Ten sprayers a year each need one upright in the middle of a 178 mm square toolbar. Heights count from the toolbar's top face. A 12 mm plate, which carries the beam for both fold cylinders, rests on the upright at 474 mm. Two 20 mm top-link plates meet its front face from 136 to 456 mm, centred 36 mm either side of the middle; that face is 89 mm ahead of the toolbar's axis. A hydraulic block lies on the rear face, held by M8 bolts at 406 and 446 mm, 45 mm either side of the middle. When one wing folds alone, its cylinder pulls sideways with 86 kN at 546 mm. The hood's cloth leaves 190 mm of width. The upright stands outdoors.

The sideways pull governs: 86 kN × 0.546 m = 47 kN m at the foot. A 178 × 178 × 9.5 mm tube has a section modulus of about 322,000 mm³, so it sees 146 MPa. S355 leaves a factor of 2.4 on yield.

The same width as the toolbar puts the front and rear walls over the toolbar's own walls, and sets the front face 89 mm ahead of the axis, where the link plates need it. It also passes the 190 mm opening with 6 mm on each side.

The piece is sawn square at both ends to 474 mm, so it needs no machined seat. The toolbar's corners are rounded to 19 mm, though, so under the front and rear walls the joint gapes from 2.5 mm at their inner face to 19 mm at their outer one. A plain fillet can't bridge that: both gaps must be filled with a groove weld as thick as the 9.5 mm wall, as these walls lead the sideways pull into the toolbar. Four M8 holes are tapped through the rear wall. At 9.5 mm the wall holds more than one bolt diameter of thread, so no nuts are needed inside a tube that is closed after welding.

CAD program (CadQuery, mm):

```python
"""Mast."""

import cadquery as cq

PLATE = 12
BAR = 178
BAR_WALL = 9.5
BAR_Z = 925
BAR_TOP = BAR_Z + BAR / 2
HINGE_Z = 1360
LEVER = 200
CYLINDER_Z = HINGE_Z + LEVER
BEAM = 120
MAST_TOP = CYLINDER_Z - BEAM / 2 - PLATE
BLOCK_BOLTS = [(y, z) for y in (-45, 45) for z in (1420, 1460)]


def box_section(width, height, wall, length):
    radius = 2 * wall
    outer = cq.Workplane("XY").rect(width, height).extrude(length).edges("|Z").fillet(radius)
    inner = (
        cq.Workplane("XY")
        .rect(width - 2 * wall, height - 2 * wall)
        .extrude(length)
        .edges("|Z")
        .fillet(radius - wall)
    )
    return outer.cut(inner)


bolt_holes = (
    cq.Workplane("YZ", origin=(-BAR / 2, 0, -BAR_TOP))
    .pushPoints(BLOCK_BOLTS)
    .circle(8 / 2)
    .extrude(BAR_WALL)
)

mast = box_section(BAR, BAR, BAR_WALL, MAST_TOP - BAR_TOP).cut(bolt_holes)

result = mast
```
